Design the right side wall of a wheeled road case workstation, 150 a year. Measure y from the front opening and z from the ground. The wall spans z 156 to 1169.5; edge profiles for 9 to 9.5 mm panels keep its edges 6 mm inside the openings at y 0 and 580 and inside a lid step at y 415, z 1046. Recessed latches, 85 wide, reach 93.5 mm in from both openings at z 361 and 956, and down from the step at y 207. Two handle dishes, 140 x 84, sit at y 135 and 445, z 534; their grips stand 58 mm off the wall when lifted. Boards 12 mm thick butt on it, centred at z 456, 750 and 842, with an upright one at y 535; a tray bearer has its fixing points at y 50 and 530, z 782.5. A lid stay's 9.8 mm pivot passes through at y 385, z 984. Outside, 30 mm angles join the wall to the floor and the roof, and 48 mm corner braces cap the ends of its bottom and top edges, all riveted through it. Full, the case weighs 200 kg and hangs on four such handles. Trucks and docks knock it about.

The edge profiles call for a 9 mm panel, and the knocks for something tough and light, so I use laminated birch plywood. A router cuts the outline and every hole from one face, with no tooling to pay for at this volume.

The latch openings are 86 wide and the handle openings 141 x 85, which gives the dishes 0.5 mm a side. Their corners have 8 and 10 mm radii for the cutter. At the inside corner of the step an 8 mm radius relief lets the two edge profiles meet.

A handle carries 200 kg / 4, or 490 N. Ten 4 mm rivets round its dish take 49 N each in shear, in 4.2 mm holes. The grip's 58 mm lever adds 28.4 N m, which pulls the three bottom rivets, 113 mm below the upper edge of the dish's flange, with at most 28 400 / (3 x 113), or 84 N each. Together that is 97 N, still little for a 4 mm rivet. Between the two handle openings 169 mm of panel is left. Each 12 mm board gets three 4 mm screw holes along its centre line, and the stay's pivot a 10 mm hole.

The model, in CadQuery:

```python
"""Right wall, laid flat: X is y from the front opening, Y is z from the ground, and Z runs from the inner face out."""

import cadquery as cq

PLY, BOARD, PLANK = 9, 12, 18  # birch plywood; the shell panels are 9 over their laminate
SKIN = 1.5  # wall of the profiles, sheet of the fittings
RIVET_HOLE = 4.2
SCREW_HOLE = 4
DEPTH, TOP = 580, 1171
STEP_Y, STEP_Z = 415, 1046
CASTER_H, PACKER = 132, 6  # height of the casters, and the packer between their board and the shell
EAR_TOP = CASTER_H + PLANK
UNDER = EAR_TOP + PACKER
BASE, FLOOR = UNDER - SKIN, UNDER + PLY
GROOVE = 4.5
LINE = 17
SEAT = GROOVE + SKIN
ANGLE_LINE = 20
ANGLE_PITCH = 125
BRACE_RIVET = 40
BRACE_LINE = 35
END_RIVET, STEP_RIVET, NOSE_RIVET = 45, 20, 26
WALL_SCREW_PITCH, CLEAT_SCREW_PITCH = 210, 480
LOW_LATCH, HIGH_LATCH = 361, 956
GAP = 86
TAB = 9
LATCH_L = 110
RIM = 16
RIM_LINE, LATCH_SIDE, LATCH_PITCH = 7, 62, 40
HANDLE_LINE, HANDLE_PITCH = (80, 52), 36
HANDLE_Y, HANDLE_Z = (135, DEPTH - 135), 534
HANDLE_CUT = (141, 85)
LID_GAP = 1
LID_L = STEP_Y - LID_GAP
STAY_FOOT = (385, 984)
PIVOT_HOLE = 10
BED_FOAM = 12  # foam under and over the rack that stands on the floor
LOW_H, LOW_Z = 537, FLOOR + BED_FOAM  # 12U
DECK_Z, DESK_Z = LOW_Z + LOW_H + 2 * PLY + BED_FOAM, 836
SHELF_Z = 450
BACK_Y = 529
BACK_SCREW_PITCH = 215
SLIDE_H = 53
SLIDE_Z = DECK_Z + BOARD + SLIDE_H / 2
SIDES = (-1, 1)
ENDS = ((0, 1), (DEPTH, -1))  # front and rear opening, and the way into the case


def row(count, pitch, middle=0):
    return [middle + (i - (count - 1) / 2) * pitch for i in range(count)]


# Corners of the shell: place and way along the depth, place and way along the height
BRACE_AT = [*[(y, d, BASE, 1) for y, d in ENDS], *[(y, d, TOP, -1) for y, d in ((STEP_Y, 1), ENDS[1])]]
SIDE_LATCH_AT = [(y, d, z) for y, d in ENDS for z in (LOW_LATCH, HIGH_LATCH)]
TAB_X = GAP / 2 + TAB
LATCH_HOLES = [*[(s * TAB_X, y) for s in SIDES for y in (LINE, LATCH_SIDE)],
               *[(x, LATCH_L - RIM_LINE) for x in row(3, LATCH_PITCH)]]
HANDLE_HOLES = [(x, y) for y, xs in ((HANDLE_LINE[1], row(5, HANDLE_PITCH)), (0, row(2, 2 * HANDLE_LINE[0])),
                                     (-HANDLE_LINE[1], row(3, 2 * HANDLE_PITCH))) for x in xs]
LATCH_RIVETS = [*[(LID_L / 2 + x, STEP_Z - y) for x, y in LATCH_HOLES],
                *[(end + d * y, z + x) for end, d, z in SIDE_LATCH_AT for x, y in LATCH_HOLES]]
HANDLE_RIVETS = [(at + x, HANDLE_Z + y) for at in HANDLE_Y for x, y in HANDLE_HOLES]
BASE_RIVETS = [(y, BASE + ANGLE_LINE) for y in row(3, ANGLE_PITCH, DEPTH / 2)]
EDGE_RIVETS = [(LINE, STEP_Z - NOSE_RIVET), (END_RIVET, STEP_Z - LINE),
               (STEP_Y - STEP_RIVET, STEP_Z - LINE), (STEP_Y + LINE, STEP_Z + STEP_RIVET)]
BRACE_RIVETS = [(y + d * along, z + t * line) for y, d, z, t in BRACE_AT
                for along, line in ((BRACE_LINE, ANGLE_LINE), (LINE, BRACE_RIVET))]

WALL_SCREWS = [(y, z + BOARD / 2) for y in row(3, WALL_SCREW_PITCH, DEPTH / 2) for z in (DECK_Z, DESK_Z, SHELF_Z)]
BACK_SCREWS = [(BACK_Y + BOARD / 2, z) for z in row(3, BACK_SCREW_PITCH, (FLOOR + DECK_Z) / 2)]
CLEAT_SCREWS = [(y, SLIDE_Z) for y in row(2, CLEAT_SCREW_PITCH, DEPTH / 2)]


def opening(points, w, h, r):
    """Cutters for rounded openings around these points."""
    return cq.Workplane("XY").pushPoints(points).rect(w, h).extrude(PLY).edges("|Z").fillet(r)


def drill(points, d):
    """Cutters for holes through the wall."""
    return cq.Workplane("XY").pushPoints(points).circle(d / 2).extrude(PLY)


wall = (
    cq.Workplane("XY")
    .polyline([(SEAT, UNDER), (DEPTH - SEAT, UNDER), (DEPTH - SEAT, TOP - SKIN), (STEP_Y + SEAT, TOP - SKIN),
               (STEP_Y + SEAT, STEP_Z - SEAT), (SEAT, STEP_Z - SEAT)])
    .close()
    .extrude(PLY)
    .cut(drill([(STEP_Y + SEAT, STEP_Z - SEAT)], 16))  # corner relief under the edge profiles
    .cut(opening([(y, z) for y, _, z in SIDE_LATCH_AT], 2 * (LATCH_L - RIM), GAP, 8))
    .cut(opening([(LID_L / 2, STEP_Z)], GAP, 2 * (LATCH_L - RIM), 8))
    .cut(opening([(y, HANDLE_Z) for y in HANDLE_Y], *HANDLE_CUT, 10))
    .cut(drill(LATCH_RIVETS + HANDLE_RIVETS + BASE_RIVETS + EDGE_RIVETS + BRACE_RIVETS, RIVET_HOLE))
    .cut(drill(WALL_SCREWS + CLEAT_SCREWS + BACK_SCREWS, SCREW_HOLE))
    .cut(drill([STAY_FOOT], PIVOT_HOLE))
)

result = wall
```
